Our toy robot drives on two wheels and drags a third point behind them. That point is your part. It hangs under a 2 x 2 brick, whose hollow underside grips studs of the 8 mm grid, 4.9 mm across and 1.8 high.

The robot leans, so the floor is not parallel to the brick: it is tilted by 44 degrees and comes closest on the brick's front side. Measured square to the floor, the middle of the brick's underside is 7.0 mm above it.

The skid carries up to 0.3 N and slides over desks and smooth floors at about 0.3 m/s, forward, backward and in turns. It should not scratch or catch on joints between tables. Pupils fit and remove it by hand. Quantity: 20,000 a year.

With the floor at 44 degrees, the skid runs on its lower edge, not on its flat face. So I make it a round disc, 15.8 mm across and 3.2 mm thick, with that edge rounded to 2 mm. The contact then lies in the middle of the arc: 5.9 sin 44° + 1.2 cos 44° + 2 = 7.0 mm from the brick's middle, as asked. Being round, it touches in the same way whichever way it is pressed on.

Four studs on top go up into the brick. The load is only 0.3 N, so drag is about 0.1 N and wear is slight. Stud grip therefore decides the material: ABS, injection moulded, with the sole in the cavity.

The studs are bored 2.4 mm and the middle is hollowed to leave 1.2 mm of sole. This thins the moulding there, but not between neighbouring studs: in those four places a round hollow alone would leave the disc solid, 3.2 mm thick, and it would sink, right beside the edge that it runs on. So the hollow is carried out between the studs as a cross of two slots, each 3 mm wide and 11.8 mm long, with the same 1.2 mm of sole below. Outside their ends stands a rim 2 mm wide, and the thickest spots left, beside those ends, are about 2.5 mm.

CAD program (CadQuery, mm):

```python
"""Skid. The origin is in the middle of the sole's flat face, with the studs up; the brick's underside lies at z = 3.2."""

import cadquery as cq

PITCH = 8
PLATE_H = 3.2
STUD_D, STUD_H = 4.9, 1.8
GRIP = 0.02  # interference a side on studs, axles and pins; the system holds their diameters within 0.02
ROOF = 1.2
POST_D = PITCH - STUD_D + 2 * GRIP  # between the studs under a narrow brick
STUD_BORE = POST_D - 2 * GRIP  # a hollow stud grips a post or the system's bar
ROUND_D = 15.8
SKID_R = 2  # rounded lower edge, on which it slides
SLOT_W, SLOT_L = 3, ROUND_D - 2 * SKID_R  # a cross between the studs, as long as the sole's flat face is wide


skid = (
    cq.Workplane("XY")
    .circle(ROUND_D / 2)
    .extrude(PLATE_H)
    .faces("<Z")
    .edges()
    .fillet(SKID_R)
)
studs = (
    cq.Workplane("XY", origin=(0, 0, PLATE_H))
    .rarray(PITCH, PITCH, 2, 2)
    .circle(STUD_D / 2)
    .extrude(STUD_H)
)
bores = (
    cq.Workplane("XY", origin=(0, 0, PLATE_H - ROOF))
    .rarray(PITCH, PITCH, 2, 2)
    .circle((STUD_BORE - 0.7) / 2)
    .extrude(ROOF + STUD_H)
)
hollow = cq.Workplane("XY", origin=(0, 0, ROOF)).circle(STUD_D / 2).extrude(PLATE_H - ROOF)
# carries the hollow out between the studs, so that the disc doesn't sink there
for length, width in [(SLOT_L, SLOT_W), (SLOT_W, SLOT_L)]:
    hollow = hollow.union(
        cq.Workplane("XY", origin=(0, 0, ROOF)).rect(length, width).extrude(PLATE_H - ROOF)
    )

result = skid.union(studs).cut(bores).cut(hollow)
```
